Please design a classical guitar's neck, including its end inside the body. Datum: the centre line on the soundboard's face, at the body's end; "out" is toward the head.

- The fingerboard lies in the datum plane, 62 mm wide and 5.5 mm thick at the datum, 52 and 7 mm at 325 mm out. A 6 mm nut follows.
- The head is a 17 mm board. Its face starts 331 mm out and leans back 15°.
- The soundboard, 2.5 mm thick, starts 2 mm inside the body and rests on the neck.
- The 3 mm sides meet the neck with their outer faces at the datum, starting 9.5 mm from the centre line. Wedges of 6° hold them from behind.
- A separate heel continues down to the back, 87.5 mm below.

Strings pull 420 N, 9 mm above the datum plane at the nut. Neck and fingerboard may be 26 mm thick from 109 mm out to the nut. 5,000 a year.

Mahogany suits a long part that must stay straight and be carved. I rout it from a 25 mm thick blank; a blank with the heel in it would be over three times as thick.

**Shaft.** The D-section is 17 mm deep at 100 mm out and tapers toward 15 mm at the nut, so 22 to 23 mm with the fingerboard. Near the nut the head's wood completes it, and with the joint glued, compression and bending add up to about 1.8 MPa.

**Head joint.** The neck is cut along the plane of the head's back. This gives a scarf about 58 mm long, and two 4 mm dowel holes stop the head from sliding while the glue sets.

**Body end.** A block 62 mm wide reaches 32 mm into the body, with a ledge 2.5 mm deep for the soundboard. The slots for sides and wedges are 7 mm wide at the inner end and 9.3 mm at the mouth, and leave a 12 mm web.

Two 6 mm dowel holes, 13 mm deep, locate the heel. All joints are cut while the blank is still square.

The part in FreeCAD (millimetres):

```python
"""Neck."""

import FreeCAD as App
import Part
from FreeCAD import Vector
from math import comb, cos, radians, sin, tan

TREBLE, BASS = 1, -1
DEPTH = 90  # at heel and tail
TOP_T = BACK_T = 2.5
BINDING_T = 2
SCALE = 650
NUT_Y = SCALE / 2
NUT_W, JOINT_W = 52, 62
NUT_T = 6
NECK_BLANK = 25
SHAFT = [(NUT_Y, 1, NUT_Y, -15, NUT_W / 2), (100, 1, 100, -17, 29.5)]
HEEL = [SHAFT[1], (60, 1, 70, -17.3, 30.5), (5, 1, 45, -17.5, 30), (-28, 28, 28, -22, 34), (-1, -5, 26, -40, 33), (-1, -55, 24, -65, 22),
        (-1, BACK_T - DEPTH, 22, BACK_T - DEPTH, 14)]  # control sections of a Bezier sweep
BLOCK_L = 32
WEB_W = 12
SLOT_W = 7
WEDGE_ANGLE = 6
HEEL_DOWEL_D, HEEL_DOWEL_L, HEEL_DOWEL_Y = 6, 25, (-20, 14)
SCARF_DOWEL_D, SCARF_DOWEL_L, SCARF_DOWEL_X, SCARF_DOWEL_Y, DOWEL_ROOM = 4, 10, 10, -40, 0.5
SIDE_START = (WEB_W + SLOT_W) / 2
HEAD_ANGLE = 15
HEAD_T = 17
HEAD_AT = App.Placement(Vector(0, NUT_Y + NUT_T, 0), App.Rotation(Vector(1, 0, 0), -HEAD_ANGLE))


def section(y, z, crown_y, crown_z, half):
    chord, side = Vector(0, y, z), Vector(half, 0, 0)
    rise = Vector(0, crown_y - y, crown_z - z) * (4 / 3)
    curve = Part.BezierCurve()
    curve.setPoles([chord - side, chord - side + rise, chord + side + rise, chord + side])
    return Part.Wire([
        curve.toShape(),
        Part.LineSegment(chord + side, chord - side).toShape(),
    ])


def carved(*rows):
    # solid, not ruled, not closed, up to degree 8
    return Part.makeLoft([section(*row) for row in rows], True, False, False, 8)


def bezier(rows, steps):
    n = len(rows) - 1
    return [tuple(sum(comb(n, k) * t**k * (1 - t) ** (n - k) * value for k, value in enumerate(column)) for column in zip(*rows)) for t in (j / steps for j in range(steps + 1))]


HEEL_ROWS = bezier(HEEL, 16)


def slot_back(x):
    """The slanted wall of the side's slot, on which the wedge bears."""
    return -SLOT_W / 2 * (1 + 1 / cos(radians(WEDGE_ANGLE))) - (x - SIDE_START) * tan(radians(WEDGE_ANGLE))


def scarf_y(z):
    """Where the scarf joint's plane lies at height z."""
    return NUT_Y + NUT_T - HEAD_T / sin(radians(HEAD_ANGLE)) - z / tan(radians(HEAD_ANGLE))


def block():
    """The neck block, and the web that ties it to the heel between the sides' slots."""
    wall_x = SIDE_START - SLOT_W / 2 * sin(radians(WEDGE_ANGLE))
    start = Vector(SIDE_START, 0, 0)
    wall = Vector(wall_x, slot_back(wall_x), 0)
    outline = Part.Wire([
        Part.LineSegment(Vector(0, 0, 0), start).toShape(),
        Part.Arc(start, Vector(SIDE_START - SLOT_W / 2, -SLOT_W / 2, 0), wall).toShape(),
        *Part.makePolygon([
            wall,
            Vector(JOINT_W / 2, slot_back(JOINT_W / 2), 0),
            Vector(JOINT_W / 2, -BLOCK_L, 0),
            Vector(0, -BLOCK_L, 0),
            Vector(0, 0, 0),
        ]).Edges,
    ])
    half = Part.Face(outline).extrude(Vector(0, 0, -NECK_BLANK))
    return half.fuse(half.mirror(Vector(0, 0, 0), Vector(1, 0, 0))).removeSplitter()


# side view of the blank, from the body joint to the scarf
blank = Part.Face(Part.makePolygon([
    Vector(-JOINT_W, y, z)
    for y, z in [(0, 0), (scarf_y(0), 0), (scarf_y(-NECK_BLANK), -NECK_BLANK), (0, -NECK_BLANK), (0, 0)]
])).extrude(Vector(2 * JOINT_W, 0, 0))

heel_dowels = [
    Part.makeCylinder(HEEL_DOWEL_D / 2, HEEL_DOWEL_L / 2 + DOWEL_ROOM, Vector(0, y, -NECK_BLANK))
    for y in HEEL_DOWEL_Y
]

scarf_dowels = [
    Part.makeCylinder(
        SCARF_DOWEL_D / 2,
        SCARF_DOWEL_L / 2 + DOWEL_ROOM,
        HEAD_AT.multVec(Vector(hand * SCARF_DOWEL_X, SCARF_DOWEL_Y, -HEAD_T)),
        HEAD_AT.Rotation.multVec(Vector(0, 0, -1)),
    )
    for hand in (TREBLE, BASS)
]

# ledge for the soundboard
ledge = Part.makeBox(JOINT_W, BLOCK_L, TOP_T, Vector(-JOINT_W / 2, -BINDING_T - BLOCK_L, -TOP_T))

result = carved(*HEEL_ROWS).fuse(carved(*SHAFT)).common(blank).fuse(block())
for tool in [*heel_dowels, ledge, *scarf_dowels]:
    result = result.cut(tool)
result = result.removeSplitter()
Part.show(result)
```
